A vertical slide carries its cables in a drag chain whose moving end hangs high above it. This part holds that end.

- Datum: the flat top of an 8 thick bracket on the slide, midway between two holes, 16 apart, above M4 threads in the slide.
- The chain's end bracket lies against a vertical face 9.5 in front of the datum. Its two M4 screws enter from the front, at height 225, 3.5 left and 11.5 right.
- A fixed hood stands 6 behind the datum, and the slide travels 100 past it.
- The chain is 42 wide. Take 10 N from it in any direction.
- The part rides on the slide, so it should be light.
- 300 a year; visible, in a clean hall.

Since the chain only needs its end carried, lightness comes before stiffness. The post is an upright 32 wide, 5 thick and 237 high, rising from a foot 10 high. It weighs about 0.1 kg in 6061-T6.

With 10 N at the bracket the lever above the foot is 215. That gives 10 x 215 / (32 x 5² / 6) = 16 MPa and a deflection of about 1.4 mm. The chain follows that without harm, so I accept it.

The upright's front face lies 9.5 ahead of the screws, as the bracket asks. Its 5 mm take the chain's M4 threads directly. The foot reaches back to 5 behind the datum, 1 clear of the hood, and has two 4.5 holes. It is milled in one piece, cross-drilled in a jig and powder-coated.

CAD program (build123d, mm):

```python
"""Chain post. The brief's datum lies at x 4, y 43, z 171; the front looks to -Y and Z is up."""

from build123d import *

Y = Vector(0, 1, 0)
Z = Vector(0, 0, 1)
CUT = Mode.SUBTRACT


def pm(half, middle=0):
    return (middle - half, middle + half)


def grid(xs, ys, zs):
    """Every point with one of these x, y and z."""
    xs, ys, zs = (v if hasattr(v, "__iter__") else (v,) for v in (xs, ys, zs))
    return [Vector(x, y, z) for x in xs for y in ys for z in zs]


BIG_CHAIN = (42, 25, 75, 33)
CHAIN_HOLES = pm(7.5)
CHAIN_END = 12
Z_CHAIN_MOVING = 384
HEAD_Y = 726
MAST_Y = 76
MAST_T = 2.5
BIT_Y = 646
SLIDE_X = 8
SLIDE_HALF, SLIDE_Y, SLIDE_Z, SLIDE_MID = 18, (38, 48), (-150, 163), 43
SLIDE_END_X = pm(8, SLIDE_X - 4)
BRACKET_T = 8
POST_T = 5
POST_FOOT = 10
POST_Y = HEAD_Y - BIT_Y + MAST_Y + MAST_T + BIG_CHAIN[1] - 2 * BIG_CHAIN[2]


def aim(at, way, x=None):
    return Location(Plane(origin=at, x_dir=x, z_dir=way))


def block(xs, ys, zs, mode=Mode.ADD, r=0, about=Axis.Z):
    """A box between these limits; r rounds its edges along one axis."""
    (x0, x1), (y0, y1), (z0, z1) = sorted(xs), sorted(ys), sorted(zs)
    box = Solid.make_box(x1 - x0, y1 - y0, z1 - z0, Plane((x0, y0, z0)))
    add(box.fillet(r, box.edges().filter_by(about)) if r else box, mode=mode)


def boss(d, points, way, length, mode=Mode.ADD):
    with Locations(*[aim(p, way) for p in points]):
        Cylinder(d / 2, length, align=(Align.CENTER, Align.CENTER, Align.MIN), mode=mode)


def drill(d, points, way, depth):
    boss(d, points, way, depth, CUT)


with BuildPart() as post:
    foot, across = SLIDE_Z[1] + BRACKET_T, (SLIDE_X - SLIDE_HALF, SLIDE_X + 14)
    block(across, (POST_Y, POST_Y + POST_T), (foot, Z_CHAIN_MOVING + 2 * CHAIN_END))
    block(across, (POST_Y, SLIDE_Y[1]), (foot, foot + POST_FOOT))
    drill(4.5, grid(SLIDE_END_X, SLIDE_MID, foot), Z, POST_FOOT)
    drill(4, grid([SLIDE_X + a for a in CHAIN_HOLES], POST_Y, Z_CHAIN_MOVING + CHAIN_END), Y, POST_T)

result = post.part
```
